This carriage of a microscope stage runs ±62.5 mm in X and carries a second slide that runs in Y. Positions in mm from the optical axis at mid-travel; z from the stage's lowest face.

- Below: two X rails, 200 long, tops at z = 35, inner sides at y = −77 and 98.5, M4 threads every 25.
- Below: magnet track 248 × 36, centred (0, −126), its back at z = 40.
- Above: two Y roller guides, 18 × 8 × 200, centred on x = ±145.5, y = 2, seats z = 43; one adjustable sideways.
- Above: coil unit 41 × 140 at (199.5, 0), seat z = 34.5; readhead at (168.5, −5), seat z = 40.65.
- Fixed parts below reach z = 29.5 between the X rails. Outside these rails lie the fixed halves of the X guides, tops also at z = 35. The top slide's underside is at z = 51.5 over the Y guides and 45.5 between them; its magnets hang down to z = 43.5 over the Y coils.
- Stops: a fixed screw head below, 7 across, at (0, −99.5), top z = 38.5, runs in a slot between two rubber buffers 14 × 8 × 4. An M4 screw on top at (130, 0) stops the top slide.
- Sensing: in the underside at z = 30, an encoder tape 140 × 6 centred (95, 85) and limit magnets 4 × 3 at (74.5, 92) and (212.5, 92). Above, the Y limit board, 17 × 36 at (167, 43), seat z = 45.4.
- The Y cables leave in a loop to the right at y = 108, in a rubber boot 7 thick under a screwed strap. A sheet lid shuts the room for the wires.
- For transit, a 6 mm shoulder screw passes through at (−115, 92).
- A 60 circle round the fixed optical axis stays open.
- Load 80 N from above; milling holds 0.03.
- Yearly need: 200.

Both faces carry guides, so their squareness depends on this one piece. I mill it from 6061-T6, with a stress relief between roughing and finishing, and mask the rail seats when it is anodised.

A thick keel from z = 30 to 45 fills the space between the X rails and gives them shoulders to lie against. The window is 240 × 146 mm. Its right edge at x = 97 still leaves 34.5 mm beside the optical axis at full stroke.

The right Y guide has a shoulder. The left has 2 mm of room and eight M3 set screws through a 16.5 mm wall, which take out the play. That wall rises to z = 50.5, 1 mm under the top slide, and is also the main stiffness of the narrow left side.

A wing on the right holds the Y coils in an open-topped pocket, with a room for their wires behind. The magnet track sits in a pocket below and is screwed from above.

The model, in CadQuery:

```python
"""Middle plate."""

import cadquery as cq

X_TRAVEL = 121
OVERRUN = 2
X_STROKE = X_TRAVEL + 2 * OVERRUN
OUT = 300  # beyond every edge
R_SMALL, R_LARGE = 3.5, 7  # milled inside corners
PITCH = {2: 0.4, 3: 0.5, 4: 0.7, 5: 0.8}
RAIL_H = 8
PAIR_W = 18
RAIL_HOLE = 5.5
RAIL_ROW = [25 * (i - 3.5) for i in range(8)]
RELIEF = 0.5
RAIL_GRIP = 2.8
PRELOAD_GAP = 2
PRELOAD_THREAD = 7
X_FRONT, X_REAR, X_SEAT = -86, 107.5, 27  # middles of the X pairs, and their seat
Y_PAIR = 145.5
Y_RAIL_MID = 2
Y_SEAT = 43
MAGNET = (13, 35, 5)
COIL_H = 6.5
POTTING_SKIN = 0.3
AIR_GAP = 0.6
PCB = 1.6
COIL_SCREWS = [(u, v) for u in (-65.5, 65.5) for v in (-16, 16)]
YOKE_T, YOKE_GRIP = 4, 1.8  # grip: plate left under a yoke screw's head
MOTOR_H = YOKE_T + MAGNET[2] + AIR_GAP + POTTING_SKIN + COIL_H + PCB
X_YOKE = (248, 36)
X_TRACK = -126
X_YOKE_TOP = 40
Y_TRACK = 199.5
Y_YOKE_TOP = 52.5
Y_POCKET = (-74, 76)
POCKET_HALF = 21
X_YOKE_SCREWS = [(37.5 * i, v) for i in range(-3, 4) for v in (-11, 9)]
HEAD = (20.5, 12.7, 8.35)
HEAD_SCREWS = [(-7, 3.5), (4, -3.5)]
SCALE_W, SCALE_T, SCALE_SPARE, RIDE = 6, 0.35, 19, 2.5  # 0.15 of steel on 0.2 of adhesive; the readhead rides within 0.1
HEAD_DROP, LIMIT_DROP = RIDE + HEAD[2], 6.1  # seats below the moving face
LIMIT_AT = (48, 1.5)
LIMIT_SCREWS = [(-6, -5.4), (6, -5.4)]
HALLS = [(-4, 5.5), (5, 5.5)]
SENSOR_ROOM, HEAD_ROOM, LEAD_ROOM = (-14, 74, -8, 11), (-14, 26, -8, HEAD[1] / 2), (67, 96, -7, 8)
FLAG_D, FLAG_H, FLAG_REACH = 4, 3, 4  # magnets, south pole down, that trip the limit sensors from 2.5 to 4 aside
STOP_W, BUFFER_L, BUFFER_H, STRIKER_D = 8, 14, 4, 7  # a buffer stops 11 kg from 300 mm/s within 5 mm, and 8 are free
X_STOP, Y_STOP = -99.5, 130  # lines of the stop slots
MID_LEFT, MID_RIGHT, MID_FRONT, MID_REAR, WING_RIGHT, WING_FRONT = -173, 175, -147, 129, 224, -93.5
KEEL_Z, WING_Z, DECK_Z, LIP_Z, DECK_HALF, WING_BLOCK = 30, 42, 45, 50.5, 134.5, 207
MID_UNDER = X_SEAT + RAIL_H + RELIEF
MID_WINDOW, MID_WINDOW_R, NOTCH, NOTCH_Z = (-143, 97, -73, 73), 18, (-9, 51, 60, 95), 42
WIRE_ROOMS, WIRE_Z, LOOP_GROOVE = [(160.5, 208, 72, 96), (178.5, 208, 72, 115)], 32, (30, 7.4)  # clear of the X rail's channel below
STRAP, STRAP_AT, STRAP_Z, STRAP_SCREWS = (8, 24, 1.9), (219.5, 108), 38.4, [(0, -8), (0, 8)]  # squeezes the boot by 0.6
LID = (155.5, 223, 62, 124)
LID_STEP = 173
LID_SCREWS = [(179, 120), (220, 84)]
TOP_Z = 58
TOP_UNDER = Y_SEAT + RAIL_H + RELIEF
LOCK_AT, LOCK_D = (-115, 92), 6.1
Y_MOTOR = cq.Location((Y_TRACK, 0, Y_YOKE_TOP - MOTOR_H), (0, 0, 1), 90)
X_MAGNETS = cq.Location((0, X_TRACK, X_YOKE_TOP - YOKE_T))
X_SENSE, Y_SENSE = cq.Location((95, 85, KEEL_Z)), cq.Location((168.5, -5, TOP_UNDER), (0, 0, 1), 90)
X_GUIDES = [cq.Location((0, X_FRONT, X_SEAT), (0, 0, 1), 180), cq.Location((0, X_REAR, X_SEAT))]
Y_GUIDES = [
    cq.Location((Y_PAIR, Y_RAIL_MID, Y_SEAT), (0, 0, 1), -90),
    cq.Location((-Y_PAIR, Y_RAIL_MID, Y_SEAT), (0, 0, 1), 90),
]
HEAD_SEAT, LIMIT_SEAT = cq.Location((0, 0, -HEAD_DROP)), cq.Location((*LIMIT_AT, -LIMIT_DROP))
STRAP_SEAT = cq.Location((*STRAP_AT, STRAP_Z))
FLIP = cq.Location((0, 0, 0), (1, 0, 0), 180)


def spots(points, z=0, frame=cq.Location()):
    return [frame * cq.Location((u, v, z)) for u, v in points]


def rail_spots(guides, side, z):
    """Screw places of the outer (side 1) or inner (side -1) rails, z above their seat."""
    return [guide * cq.Location((u, side * RAIL_HOLE, z)) for guide in guides for u in RAIL_ROW]


def preload_spots(guide, out):
    """Places behind the outer rail, z pointing away from it."""
    return [guide * cq.Location((u, PAIR_W / 2 + out, RAIL_H / 2), (1, 0, 0), -90) for u in RAIL_ROW]


def flag_spots(sense, travel):
    """Each magnet comes within reach of its sensor at one end of the free travel."""
    points = [(LIMIT_AT[0] + u + way * (travel / 2 + FLAG_REACH), LIMIT_AT[1] + v) for (u, v), way in zip(HALLS, (-1, 1))]
    return spots(points, 0, sense)


def drill(places, d, depth, thread=0, head=None):
    """Tools for one group of holes, each going down from its place."""
    tool = cq.Workplane().circle(d / 2).extrude(-(thread or depth))
    if thread:
        tool = tool.union(cq.Workplane().circle((d - PITCH[d]) / 2).extrude(-depth))
    if head:
        tool = tool.union(cq.Workplane().circle(head[0] / 2).extrude(-head[1]))
    return cq.Compound.makeCompound([tool.val().moved(place) for place in places])


Y_WALL = -MID_LEFT - Y_PAIR - PAIR_W / 2  # plate edge to the preloaded rail
MID_HOLES = {
    "x rail screws": drill(rail_spots(X_GUIDES, -1, DECK_Z - X_SEAT), 4.5, 11, head=(8, 4.7)),
    "yoke screws": drill(spots(X_YOKE_SCREWS, DECK_Z - X_YOKE_TOP + YOKE_T, X_MAGNETS), 3.4, 6, head=(6.2, DECK_Z - X_YOKE_TOP - YOKE_GRIP)),
    "datum rail screws": drill(rail_spots(Y_GUIDES[:1], 1, 0), 3, 9, 6.5),
    "locking screws": drill([p * FLIP for p in rail_spots(Y_GUIDES[1:], 1, KEEL_Z - Y_SEAT)], 5, 14.5, head=(10, Y_SEAT - KEEL_Z - RAIL_GRIP)),
    "coil screws": drill(spots(COIL_SCREWS, 0, Y_MOTOR), 3, 7.5, 6),
    "striker": drill(spots([(Y_STOP, 0)], DECK_Z), 4, 10, 7.5),
    "readhead screws": drill(spots(HEAD_SCREWS, 0, Y_SENSE * HEAD_SEAT), 2, 5, 3.7),
    "limit board screws": drill(spots(LIMIT_SCREWS, 0, Y_SENSE * LIMIT_SEAT), 2, 7, 5.2),
    "strap screws": drill(spots(STRAP_SCREWS, 0, STRAP_SEAT), 3, 7.5, 5.5),
    "lid screws": drill(spots(LID_SCREWS, WING_Z), 2, 7.2, 6),
    "limit magnets": drill([p * FLIP for p in flag_spots(X_SENSE, X_TRAVEL)], FLAG_D + 0.1, FLAG_H),
    "transit lock": drill(spots([LOCK_AT], DECK_Z), LOCK_D, 17),
    "y preload screws": drill(preload_spots(Y_GUIDES[1], Y_WALL), 3, Y_WALL + 0.5, Y_WALL - 0.5, (4, Y_WALL - PRELOAD_GAP - PRELOAD_THREAD)),
}


def clear_above(z, x0, x1, y0, y1, r=0):
    """Block that clears a rectangle from z upwards, its corners rounded by r."""
    block = cq.Workplane(origin=((x0 + x1) / 2, (y0 + y1) / 2, z)).box(x1 - x0, y1 - y0, TOP_Z, centered=(True, True, False))
    return block.edges("|Z").fillet(r) if r else block


def clear_below(z, x0, x1, y0, y1, r=0):
    return clear_above(z - TOP_Z, x0, x1, y0, y1, r)


middle = (
    cq.Workplane(origin=(0, 0, KEEL_Z))
    .polyline([
        (MID_LEFT, MID_FRONT), (MID_RIGHT, MID_FRONT), (MID_RIGHT, WING_FRONT),
        (WING_RIGHT, WING_FRONT), (WING_RIGHT, MID_REAR), (MID_LEFT, MID_REAR),
    ])
    .close()
    .extrude(LIP_Z - KEEL_Z)
    .edges(cq.selectors.NearestToPointSelector((MID_RIGHT, WING_FRONT, (KEEL_Z + LIP_Z) / 2)))
    .fillet(R_LARGE)
    .cut(clear_above(KEEL_Z - 1, *MID_WINDOW, MID_WINDOW_R))
)

# Deck, Y rail seats between the lips, reliefs and wing; the seats are masked and stay bright
shoulder = Y_PAIR + PAIR_W / 2
middle = (
    middle.cut(clear_above(DECK_Z, -DECK_HALF, DECK_HALF, -OUT, OUT))
    .cut(clear_above(Y_SEAT, -shoulder - PRELOAD_GAP, -Y_PAIR, -OUT, OUT))
    .cut(clear_above(Y_SEAT, Y_PAIR, shoulder, -OUT, OUT))
    .cut(clear_above(Y_SEAT - RELIEF, DECK_HALF, Y_PAIR, -OUT, OUT))
    .cut(clear_above(Y_SEAT - RELIEF, -Y_PAIR, -DECK_HALF, -OUT, OUT))
    .cut(clear_above(WING_Z, MID_RIGHT, OUT, -OUT, OUT))
    .cut(clear_above(WING_Z, LID_STEP, OUT, LID[2] - R_SMALL, OUT, R_SMALL))
    .cut(clear_above(NOTCH_Z, *NOTCH, R_SMALL))
)

# Y motor pocket, sensors, wire room and the loop's way out
middle = middle.cut(clear_above(0, *Y_POCKET, -POCKET_HALF, POCKET_HALF, R_SMALL).val().moved(Y_MOTOR))
for drop, area in ((HEAD_DROP, HEAD_ROOM), (HEAD_DROP, LEAD_ROOM), (LIMIT_DROP, SENSOR_ROOM)):
    middle = middle.cut(clear_above(-drop, *area, R_SMALL).val().moved(Y_SENSE))
for wire_room in WIRE_ROOMS:
    middle = middle.cut(clear_above(WIRE_Z, *wire_room, R_SMALL))
loop_groove = cq.Workplane(origin=(*STRAP_AT, WIRE_Z)).rect(*LOOP_GROOVE).extrude(TOP_Z)
strap_seat = (
    cq.Workplane(origin=(*STRAP_AT, STRAP_Z))
    .rect(LOOP_GROOVE[0], STRAP[1] + 1)
    .extrude(TOP_Z)
    .edges("|Z")
    .fillet(R_SMALL)
)
middle = middle.cut(loop_groove).cut(strap_seat)

# Underside: X rail pads, magnet pocket, stop slot and tape groove
for z, grow in ((X_SEAT + RAIL_H, 0), (MID_UNDER, PAIR_W / 2)):
    # The thick part between front and rear stays; the X rails lie against it
    front, rear = X_FRONT + PAIR_W / 2 - grow, X_REAR - PAIR_W / 2 + grow
    middle = middle.cut(clear_below(z, -OUT, WING_BLOCK, -OUT, front, R_LARGE))
    middle = middle.cut(clear_below(z, -OUT, MID_RIGHT, rear, OUT, R_LARGE))
magnet_pocket = (
    cq.Workplane(origin=(0, X_TRACK, X_YOKE_TOP))
    .rect(X_YOKE[0] + 2, X_YOKE[1] + 2)
    .extrude(-TOP_Z)
    .edges("|Z")
    .fillet(R_SMALL)
)
stop_slot = (
    cq.Workplane(origin=(0, X_STOP, MID_UNDER + BUFFER_H))
    .slot2D(X_STROKE + STRIKER_D + 2 * BUFFER_L, STOP_W)
    .extrude(-TOP_Z)
)
half = (X_TRAVEL + SCALE_SPARE) / 2 + R_SMALL
tape_groove = clear_below(SCALE_T, -half, half, -SCALE_W / 2 - 2, SCALE_W / 2, R_SMALL).val().moved(X_SENSE)
middle = middle.cut(magnet_pocket).cut(stop_slot).cut(tape_groove)

for holes in MID_HOLES.values():
    middle = middle.cut(holes)

result = middle
```
